- Four of these hang a gearmotor's plate under the top plate of a turntable and keep two gears in mesh.
- Top plate: 6 mm thick, with a 10 mm hole for each pillar, countersunk above for an M6 head.
- Lower plate: 6 mm thick, its upper face 60 mm below the top plate's underside, with a matching 10 mm hole countersunk below.
- The plates' holes are accurate; play at the pillars goes straight into the gears' centre distance.
- Sideways load: up to 300 N on one pillar when the gearmotor pushes at its peak.
- A toothed wheel and wiring pass nearby, so keep within 20 mm across.
- Dry, inside the hull.
- Yearly need: 80.

Screws alone would let the plates shift in their clearance. So each end has a spigot, 9.97 mm across and 2 mm high, which leaves 0.03 mm in the plate's hole. The shoulders are 60 mm apart and set the distance.

The pillar is turned from 16 mm drawn aluminium bar, so the outside needs no cutting. Each end is drilled 19 mm deep and tapped M6 for 15 mm. The spigot leaves about 2 mm of wall round the thread, and the 16 mm shoulder bears on the plate.

Held at both ends, the pillar bends most at its shoulders: 300 N × 30 mm = 9 N m. Beside the threaded hole the section has 394 mm³, so the stress is 23 MPa. The sideways give is 300 × 60³ / (12 × 69,000 × 3,217) = 0.02 mm, less than the spigots' play.

The part in CadQuery (millimetres):

```python
"""Pillar. Its spigots locate the lower plate on the top plate."""

import math
import cadquery as cq


def tan(degrees):
    return math.tan(math.radians(degrees))


SPIGOT_PLAY = 0.03
PILLAR_LENGTH = 60
PILLAR_D, PILLAR_SPIGOT, PILLAR_SPIGOT_H, PILLAR_THREAD, PILLAR_DRILL = 16, 10, 2, 15, 19


def end_thread(z, d, core, tapped, drilled):
    """The blind tapped hole in a shaft's upper end at z."""
    return (
        cq.Workplane("XZ")
        .polyline([
            (0, z),
            (d / 2, z),
            (d / 2, z - tapped),
            (core / 2, z - tapped),
            (core / 2, z - drilled),
            (0, z - drilled - core / 2 / tan(70)),
        ])
        .close()
        .revolve(360, (0, 0, 0), (0, 1, 0))
    )


shoulder, spigot = PILLAR_LENGTH / 2, PILLAR_SPIGOT - SPIGOT_PLAY
end = shoulder + PILLAR_SPIGOT_H
thread = end_thread(end, 6, 5, PILLAR_THREAD, PILLAR_DRILL)

pillar = (
    cq.Workplane("XY")
    .cylinder(2 * end, spigot / 2)
    .edges("%CIRCLE")
    .chamfer(0.3)
    .union(cq.Workplane("XY").cylinder(PILLAR_LENGTH, PILLAR_D / 2))
    .cut(thread)
    .cut(thread.mirror("XY"))
)

result = pillar
```
